The servo drivers, contactors and fuses of a battery-driven carrier are to be wired on the bench and put in as one unit on this part, which stands on four M6 posts. From the posts' centre, these are at x = ±184, y = ±77. Each device has a 3 mm foot with two M4 screws along y: servo drivers at x = -158, -112 and 158, y = 0, 144 apart; contactors and a relay at x = -66, 0 and 82, y = 52, 62 apart; a fuse at (-66, -44), 76 apart; a distribution block at (94, -36), 84 apart. Together they weigh 2.2 kg, and the drivers give off heat. A frame web stands at y = 98. The wired unit is lowered through an opening in the frame, which reaches from x = -197 to 197 and from y = -94 to that web. Yearly number: 150.

I take a flat aluminium plate, 388 × 184 × 5 mm. It spreads the drivers' heat sideways, and 2.2 kg on four posts hardly bends it. Its edge lies 10 mm outside the posts in x and 15 in y, which leaves 6 mm to the web. On the way down through the opening it has 3 mm at each end, and 2 mm at the edge opposite the web.

The devices' sixteen M4 holes are tapped in the plate itself. Nuts would have to be held from below, where nobody can reach once the plate is in. An M4 × 8 screw through a 3 mm foot uses the full 5 mm of thread, about seven turns, and ends flush with the underside, so no tip can chafe a cable there.

The outline is laser-cut, with 6 mm corners. The post holes are 6.6 mm.

The model, in build123d:

```python
"""Power plate. The posts' centre is at x = 0, y = 174, and the underside is z = 0."""

from build123d import *

POWER_PLATE = (388, 184, 5)
POWER_Y = 174
POWER_POSTS = [(x, y) for x in (-184, 184) for y in (97, 251)]
DRIVER_PITCH = 144
DRIVER_X = (-158, 158, -112)
CONTACTOR_AT, PRECHARGE_AT, CONTACTOR_PITCH = [(82, 226), (-66, 226)], (0, 226), 62  # main, charge
FUSE_AT, FUSE_PITCH, BUS_AT, BUS_PITCH = (-66, 130), 76, (94, 138), 84  # fuse, distribution block
CLEAR = {3: 3.4, 4: 4.5, 5: 5.5, 6: 6.6, 8: 9, 10: 11}
SIDES = (-1, 1)


def holes(places, d):
    """Round holes in the sketch at hand."""
    with Locations(*places):
        Circle(d / 2, mode=Mode.SUBTRACT)


def pair(place, pitch):
    """Two screws along y."""
    return [(place[0], place[1] + s * pitch / 2) for s in SIDES]


DEVICE_SCREWS = ([p for x in DRIVER_X for p in pair((x, POWER_Y), DRIVER_PITCH)] + [p for at in (*CONTACTOR_AT, PRECHARGE_AT) for p in pair(at, CONTACTOR_PITCH)]
                 + pair(FUSE_AT, FUSE_PITCH) + pair(BUS_AT, BUS_PITCH))

with BuildPart() as plate:
    with BuildSketch():
        with Locations((0, POWER_Y)):
            RectangleRounded(*POWER_PLATE[:2], 6)
        holes(POWER_POSTS, CLEAR[6])
        holes(DEVICE_SCREWS, 4)
    extrude(amount=POWER_PLATE[2])

result = plate.part
```
